The controller must know when an index cam stands in its dwell, which lasts 90° of each turn. The cam's shaft, 20 mm in diameter, ground to k5 for its bearing and plain at this end, turns at 60 rpm and sticks out 26 mm from a bearing cover whose screw heads take the first 5 mm; an inductive switch, 8 mm across with a range of 2.5 mm, looks square at the shaft with its face 31.5 mm from the axis. What turns with the shaft has to give that signal, and be set by hand to the right angle; oil mist is about, and two are made a year.

An inductive switch needs steel close by during the dwell and far off otherwise. A sector of 30 mm radius passes 1.5 mm from the switch, inside its range. The round hub beside it has a radius of 20, which leaves 11.5 mm, so it isn't seen.

The sector spans 70°. The switch's own width adds up to about 15°, so the signal still starts and ends within the 90° of dwell.

The outline is laser-cut from 10 mm S235, wider than the switch's face, and fits the free shaft with room to spare. The bore is reamed to 20 F8, which leaves 0.009 to 0.051 mm on the k5 shaft; an H7 bore could come out 0.011 mm too tight to turn by hand. It is plugged during plating, as nickel would close it again. Nothing but its own weight loads the piece, so one M5 set screw holds it, opposite the sector. The 10 mm hub wall gives that screw its full length, and loosening it sets the angle. Nickel plating protects the steel.

The part in build123d (millimetres):

```python
"""Dwell flag."""

import math
from build123d import *

UP = (0, 0, 1)
RIGHT = (1, 0, 0)
HANG = (Align.CENTER, Align.CENTER, Align.MAX)
CUT = Mode.SUBTRACT
INPUT_D = 20
FLAG_T = 10
FLAG_HUB = 40
FLAG_R = 30


def facing(way, *points, along=None):
    """Places at the points, with z along way; y is upright on a wall."""
    across = along or (RIGHT if abs(way[2]) > 0.99 else Vector(UP).cross(Vector(way)))
    return [Plane(point, x_dir=across, z_dir=way).location for point in points]


def polar(radius, angle):
    return radius * math.cos(math.radians(angle)), radius * math.sin(math.radians(angle))


def disc(diameter, z0, z1, mode=Mode.ADD):
    with Locations((0, 0, (z0 + z1) / 2)):
        Cylinder(diameter / 2, abs(z1 - z0), mode=mode)


def drilled(diameter, depth, places, blind=False):
    with Locations(*places):
        disc(diameter, -depth, 0, CUT)
        if blind:
            with Locations((0, 0, -depth)):
                Cone(0, diameter / 2, diameter / 2 * math.tan(math.radians(20)), align=HANG, mode=CUT)


with BuildPart() as flag:
    with BuildSketch():
        Circle(FLAG_R)
        Polygon((0, 0), polar(2 * FLAG_R, 135 + 10), polar(2 * FLAG_R, 225 - 10), align=None, mode=Mode.INTERSECT)
        Circle(FLAG_HUB / 2)
        Circle(INPUT_D / 2, mode=CUT)
    extrude(amount=FLAG_T / 2, both=True)
    drilled(5, FLAG_HUB / 2, facing(RIGHT, (FLAG_HUB / 2, 0, 0)))

result = flag.part
```
